- The fixed axle of a right-hand bicycle pedal; the pedal body turns on it.
- Distances run outward from the crank's face.
- Crank: 9/16 inch x 20 TPI right-hand thread, 12 mm deep, tightened to 35 Nm with a 15 mm spanner or, from behind, a 6 mm hexagon key.
- The body begins at 17.8 mm. A rubber seal before it needs a 12.5 mm neck from 10.6 to 15.6 mm.
- Lip seal at 22.8 to 26.8 mm and plain bush at 27 to 37 mm, both for a 10 mm shaft.
- Needle rollers without an inner ring at 57.5 to 66.5 mm, on 7 mm.
- Ball bearing, 5 mm bore, at 67 to 71 mm; its inner ring is clamped by an M5 locknut 6.2 mm high.
- Free room ends at 82 mm.
- Load: 1,500 N at 55 mm, on a turning body. Wet and muddy.
- 60,000 a year.

The needles run straight on this piece, so it needs a hard surface over a tough core. I choose 16MnCr5, case-hardened between the threads, which stay soft, then ground and phosphated.

Bending settles the journal. It reaches full slimness, 9.96 mm, 22.7 mm from the crank's face: 1,500 × 32.3/97 mm³ = 500 MPa. Blends of 15 mm radius lead into the journal and the race, so neither begins at a sharp step.

Apart from the M5 thread's relief, the diameters fall away from the hexagon toward the tip, which suits cold forming. The hexagon is 15 mm across flats and 8.2 mm long, beside an 18.4 mm flange that seats on the crank. A 12.5 mm relief behind the thread lets the flange close fully. The crank end has a 6.05 mm hexagon socket, 10 mm deep.

At the other end, a shoulder from 7 to 5 mm stops the ball bearing's inner ring. The M5 thread's relief begins under the bearing, so the nut can clamp it.

The model, in CadQuery:

```python
"""Spindle, along x, which points outward; the crank's face is at x = -55, so add 55 for the distance from it."""

import math

import cadquery as cq

CRANK_X = -55
CRANK_D = 14.29
CRANK_L = 12
RELIEF_D, RELIEF_L, RELIEF_R = 12.5, 2, 0.5  # below the thread's root, so that the flange meets the crank
FLANGE_D, FLANGE_L = 18.4, 1.5
HEX_AF = 15
HEX_D = 17
HEX_X = -52.6
HEX_END = -44.4
HEX_CHAMFER = 1.1
NECK_D, NECK_R, NECK_END = 12.5, 1, -39.4
JOURNAL_D, JOURNAL_X, JOURNAL_END, JOURNAL_PLAY, BLEND_R = 10, -34, -17.5, 0.04, 15
KEY_PLAY = 0.05  # in every hexagon socket
END_KEY, END_KEY_DEPTH = 6 + KEY_PLAY, 10  # 6 mm hexagon key, ISO 2936
TIP_D = 5
TIP_END = 23.5
TIP_RELIEF_D = 3.8
TIP_RELIEF_L = 2
RACE_D = 7
NEEDLE_X = 2.5
BEARING_X = 12
BEARING_L = 4
BEARING_END = BEARING_X + BEARING_L
TIP_X = BEARING_END - 0.7  # the thread's relief begins under the bearing


def rounded(corners):
    """The closed outline with its corners rounded; the first corner is sharp."""
    outline = cq.Workplane("XY").moveTo(*corners[0][:2])
    for before, corner, after in zip(corners, corners[1:], corners[2:] + corners[:1]):
        point, radius = cq.Vector(*corner[:2]), corner[2]
        if not radius:
            outline = outline.lineTo(point.x, point.y)
            continue
        back = (cq.Vector(*before[:2]) - point).normalized()
        ahead = (cq.Vector(*after[:2]) - point).normalized()
        half = back.getAngle(ahead) / 2
        length = radius / math.tan(half)
        start, stop = point + back * length, point + ahead * length
        middle = point + (back + ahead).normalized() * (radius / math.sin(half) - radius)
        outline = outline.lineTo(start.x, start.y).threePointArc((middle.x, middle.y), (stop.x, stop.y))
    return outline.close()


def turned(corners):
    """An outline revolved about the x axis."""
    return rounded(corners).revolve(360, (0, 0, 0), (1, 0, 0))


def tip(length, d):
    """The outline of a chamfered shank's end."""
    return [(length - 0.5, d / 2, 0), (length, d / 2 - 0.5, 0), (length, 0, 0)]


def spindle_head():
    """The outline of the spindle's flange and hexagon."""
    return [(CRANK_X, FLANGE_D / 2, 0.4), (CRANK_X + FLANGE_L, FLANGE_D / 2, 0.5), (HEX_X, HEX_D / 2, 0),
            (HEX_END - HEX_CHAMFER, HEX_D / 2, 0), (HEX_END, HEX_D / 2 - HEX_CHAMFER, 0)]


def spindle_shank(stock=0.0):
    """The outline from the hexagon to the tip; the stock is for grinding from the neck's end to the bearing's seat."""
    journal, race, seat = (d / 2 + stock for d in (JOURNAL_D - JOURNAL_PLAY, RACE_D, TIP_D))
    relief, thread = TIP_RELIEF_D / 2, TIP_X + TIP_RELIEF_L
    return [(HEX_END, NECK_D / 2, NECK_R), (NECK_END + 4 * stock, NECK_D / 2, 0), (JOURNAL_X, journal, BLEND_R),
            (JOURNAL_END, journal, 0), (NEEDLE_X - 1, race, BLEND_R), (BEARING_X + stock, race, 0.3),
            (BEARING_X + stock, seat, 0.2 + stock), (TIP_X, seat, 0), (TIP_X + 0.7, relief, 0.4),
            (thread - 0.6, relief, 0.4), (thread, TIP_D / 2, 0), *tip(TIP_END, TIP_D)]


end, relief = CRANK_X - CRANK_L, CRANK_X - RELIEF_L
thread = [(end, 0, 0), (end, CRANK_D / 2 - 1, 0), (end + 1, CRANK_D / 2, 0), (relief, CRANK_D / 2, 0),
          (relief, RELIEF_D / 2, RELIEF_R), (CRANK_X, RELIEF_D / 2, RELIEF_R)]
flats = (  # the flats end square to the axis
    cq.Workplane("YZ", origin=(HEX_X, 0, 0))
    .circle(FLANGE_D / 2)
    .polygon(6, HEX_AF / math.cos(math.pi / 6))
    .extrude(HEX_END - HEX_X)
)
socket = (
    cq.Workplane("YZ", origin=(end, 0, 0))
    .polygon(6, END_KEY / math.cos(math.pi / 6))
    .extrude(END_KEY_DEPTH)
)
spindle = turned(thread + spindle_head() + spindle_shank()).cut(flats).cut(socket)

result = spindle
```
